- Keeps the neck of a wooden handle from splitting where a flat steel bar is driven into it, and covers the joint.
- Measured from the neck's end face: the neck is 14.8 mm in diameter and 6.8 mm long, with a 1 mm chamfer at the end. Behind it the wood steps out to 16.5 mm.
- The bar, 9.5 x 2.0 mm, passes through on the handle's axis.
- Goes onto the neck before the bar is driven in, and must stay on for good.
- The bar's bending, about 3.2 N m at the neck, tries to prise the wood open.
- Hot water, detergent, hands.
- 100,000 a year.

A closed ring resists splitting without a seam, so I draw a cup from 0.5 mm 304 stainless sheet. It needs no plating to survive washing.

The inside is 15.0 mm across, which leaves 0.1 mm all round the neck for epoxy. It is 6.5 mm deep, so the bottom seats on the neck's end and the rim stops 0.3 mm short of the wooden step. At 16 mm outside, the metal lies just below the 16.5 mm wood and leaves no proud edge for the hand.

The inside corner has a 1 mm radius, two thicknesses, which the sheet draws round without tearing and the neck's chamfer clears.

The bar's slot is 9.7 x 2.3 mm, so the ferrule doesn't scrape the bar on its way in. It is pierced after drawing, since a slot made in the flat blank would be pulled out of shape.

The model, in FreeCAD:

```python
"""Ferrule. Z runs towards the handle from the outside of the bottom; the neck's end face seats at Z = FERRULE_T."""

import FreeCAD as App
import Part
from FreeCAD import Vector

ARM_W = 9.5
ARM_T = 2
FERRULE_D = 16
FERRULE_L = 7
FERRULE_T, FERRULE_R = 0.5, 1
FERRULE_SLOT = ARM_W + 0.2, ARM_T + 0.3


def rounded_cylinder(radius, z, fillet):
    """Cylinder from z up to FERRULE_L with its bottom edge rounded."""
    body = Part.makeCylinder(radius, FERRULE_L - z, Vector(0, 0, z))
    bottom = [e for e in body.Edges if e.CenterOfMass.z < z + 0.01]
    return body.makeFillet(fillet, bottom)


slot_w, slot_t = FERRULE_SLOT
slot = Part.makeBox(slot_w, slot_t, FERRULE_T, Vector(-slot_w / 2, -slot_t / 2, 0))
slot = slot.makeFillet(
    FERRULE_T / 2, [e for e in slot.Edges if e.BoundBox.ZLength > FERRULE_T / 2]
)

outside = rounded_cylinder(FERRULE_D / 2, 0, FERRULE_R + FERRULE_T)
inside = rounded_cylinder(FERRULE_D / 2 - FERRULE_T, FERRULE_T, FERRULE_R)

result = outside.cut(inside).cut(slot)
Part.show(result)
```
